Design the turning ring of a thrust ball bearing for a screw jack: it takes the push of the shaft's shoulder and passes it to a ring of balls. The datum is its back face, on the shaft axis.

1. The bore fits a 25 mm j6 shaft with a light press; ISO 199 allows 0/-0.010 mm.
2. The shoulder supports the back out to a diameter of at least 41 mm. Its corner fillet is up to 1 mm.
3. ISO 104 limits the outside diameter to 52 mm.
4. Eleven 9.525 mm balls run on a 38.5 mm circle, with their centres 9 mm from the datum. The ring must keep them on that circle.
5. The ball separator, 27 to 50 mm in diameter, can come within 5.6 mm of the datum.
6. Thrust is 55 kN standing, and 15 kN at 60 rpm, in grease at up to 120 °C.
7. The shop grinds only flat and plain round surfaces; other ground shapes go outside.

Yearly need: 200,000.

Standing thrust puts 55,000/11 = 5,000 N on each ball. On a flat face that means about 8,300 MPa, twice the 4,200 MPa or so behind ISO 76 ratings, so the balls need a groove. I give it a radius of 5.1 mm, 0.535 of the ball's diameter, which spreads the contact and holds the balls on their circle.

With the ball centres at 9 mm, the groove's floor lies 9 - 4.76 = 4.24 mm from the back. A depth of 0.9 mm makes the ring 5.14 mm thick and leaves 0.46 mm to the separator at its closest.

The ring is turned from 100Cr6 tube and hardened right through, since the contact stress reaches below the surface. The shop then grinds the faces, rim and bore. The groove is ground and honed outside, from the finished back.

Chamfers of 1.2 mm at the back clear the shoulder's 1 mm fillet; those on the groove side are 0.7 mm.

The part in CadQuery (millimetres):

```python
"""Shaft washer."""

import cadquery as cq

OUTSIDE_D = 52  # ISO 104
SHAFT_BORE = 25  # ISO 104, for a 25 j6 shaft, whose shoulder takes the thrust
HEIGHT = 18  # ISO 104, closed
FACE_CHAMFER = 0.7
BACK_CHAMFER = 1.2  # ISO 104 asks 1 at least, to clear the fillet of the seat
GROOVE_R = 5.1  # 0.535 of the ball's diameter, alike in both washers
GROOVE_DEPTH = 0.9  # the most that the button tool's neck allows
BALL_D = 9.525  # 3/8 inch, hardened bearing steel, grade 16, all from one lot
PITCH_R = (OUTSIDE_D + SHAFT_BORE) / 4
BALL_Z = HEIGHT / 2
WASHER_T = BALL_Z - BALL_D / 2 + GROOVE_DEPTH
GROOVE_Z = WASHER_T - GROOVE_DEPTH + GROOVE_R  # centre of the groove's arc, from the washer's back
bore = SHAFT_BORE

groove = (
    cq.Workplane("XZ")
    .moveTo(PITCH_R, GROOVE_Z)
    .circle(GROOVE_R)
    .revolve(360, (0, 0, 0), (0, 1, 0))
)

ring = (
    cq.Workplane("XY")
    .circle(OUTSIDE_D / 2)
    .circle(bore / 2)
    .extrude(WASHER_T)
    .faces("<Z")
    .edges()
    .chamfer(BACK_CHAMFER)
    .faces(">Z")
    .edges()
    .chamfer(FACE_CHAMFER)
    .cut(groove)
)

result = ring
```
